This section joins a milling spindle's motor housing to its tool-release stages and keeps coolant mist off the sensors inside. Zero is the housing's rear face, on the spindle axis. The housing has a 92 mm bore, clear to 5 deep except for an 84 mm sensor ring that ends 2 below the face. The next section starts at +40 with a 92 bore, 4.5 deep. Both are outlined x −54 to 57, y ±57, with the +x corners cut 15. Four M6 tie screws pass at (±40.5, ±40.5). Water at 5 bar crosses in 4 mm bores at (0, ±51), sealing air at (51, 0); a weep must run outward. The release cylinder, 85.6 across, slides 1 mm inside and needs guiding. A serrated earthing washer, 11 across and 0.8 thick once pressed flat, rings the screw at (−40.5, 40.5) at each joint; the housing recesses the front one. 300 a year.

Both neighbours offer a 92 mm bore, so this section has a spigot at each end, 91.9 across and 4 long. In the housing that leaves 1 mm to the floor of the bore.

One 86 mm bore runs right through. It clears the sensor ring by 1 mm all round and guides the release cylinder with 0.2 mm a side.

Each water and air bore has a recess at both faces, 8 across and 1.2 deep, for an O-ring of 1.5 cord. A second O-ring in each spigot lies between these bores and the sensors. Water that passes the first seal therefore finds its way outward. The spigot wall is 2.95 mm, of which 1.8 remains under the groove.

It is milled from 6061-T6, which keeps a block of this size light, and anodised against coolant. Anodising insulates, so the rear face has a recess of 11.5 x 0.8 for the serrated washer that bites through it.

The model, in CadQuery:

```python
"""Cylinder base."""

import cadquery as cq

WIDTH = 114
PAD = 3
CORNER = 15
SEAM = 0.4
HALF = WIDTH / 2
BASE_H = 40
OUTLINE = [(PAD - HALF, -HALF), (HALF - CORNER, -HALF), (HALF, CORNER - HALF),
           (HALF, HALF - CORNER), (HALF - CORNER, HALF), (PAD - HALF, HALF)]
TIE = 40.5
TIES = [(sx * TIE, sy * TIE) for sx, sy in ((1, 1), (-1, 1), (-1, -1), (1, -1))]
CLEAR = {3: 3.4, 4: 4.5, 6: 6.6}
PASSAGE_D, PASSAGE_R = 4, 51
PASSAGES = [(0, -PASSAGE_R), (PASSAGE_R, 0), (0, PASSAGE_R)]
FACE_SEAL_D = 8
SEAL_DEPTH = 1.2
SEAL_WIDTH = 2
ROOM_D = 86
SPIGOT_D = 92
SPIGOT_H = 4
PLAY = 0.1
BOND, BOND_D, BOND_T = TIES[1], 11.5, 0.8  # a serrated washer bites through the anodising at each joint, and earths the next section


def pockets(places, d, z0, z1):
    """Flat-bottomed holes between two heights."""
    return cq.Workplane("XY", origin=(0, 0, z0)).pushPoints(places).circle(d / 2).extrude(z1 - z0)


def slice_of(height):
    """A rear section with its seams, tie holes and passages."""
    return (
        cq.Workplane("XY")
        .polyline(OUTLINE).close()
        .extrude(height)
        .faces("<Z or >Z").edges().chamfer(SEAM)
        .cut(pockets(TIES, CLEAR[6], 0, height))
        .cut(pockets([BOND], BOND_D, height - BOND_T, height))
        .cut(pockets(PASSAGES, PASSAGE_D, 0, height))
    )


def spigot(z, way=1):
    """A sealed spigot: the front one centres this section in the housing, the rear one centres the next section."""
    d, end = SPIGOT_D - PLAY, z + way * SPIGOT_H
    groove = (
        cq.Workplane("XY", origin=(0, 0, (z + end - SEAL_WIDTH) / 2))
        .circle(SPIGOT_D / 2)
        .circle(SPIGOT_D / 2 - SEAL_DEPTH)
        .extrude(SEAL_WIDTH)
    )
    return (
        cq.Workplane("XY", origin=(0, 0, z))
        .circle(d / 2)
        .extrude(way * SPIGOT_H)
        .faces(">Z" if way > 0 else "<Z").edges().chamfer(0.4)
        .cut(groove)
    )


result = (
    slice_of(BASE_H)
    .union(spigot(0, -1))
    .union(spigot(BASE_H))
    .cut(pockets(PASSAGES, FACE_SEAL_D, 0, SEAL_DEPTH))
    .cut(pockets(PASSAGES, FACE_SEAL_D, BASE_H, BASE_H - SEAL_DEPTH))
    .cut(pockets([(0, 0)], ROOM_D, -SPIGOT_H, BASE_H + SPIGOT_H))
)
```
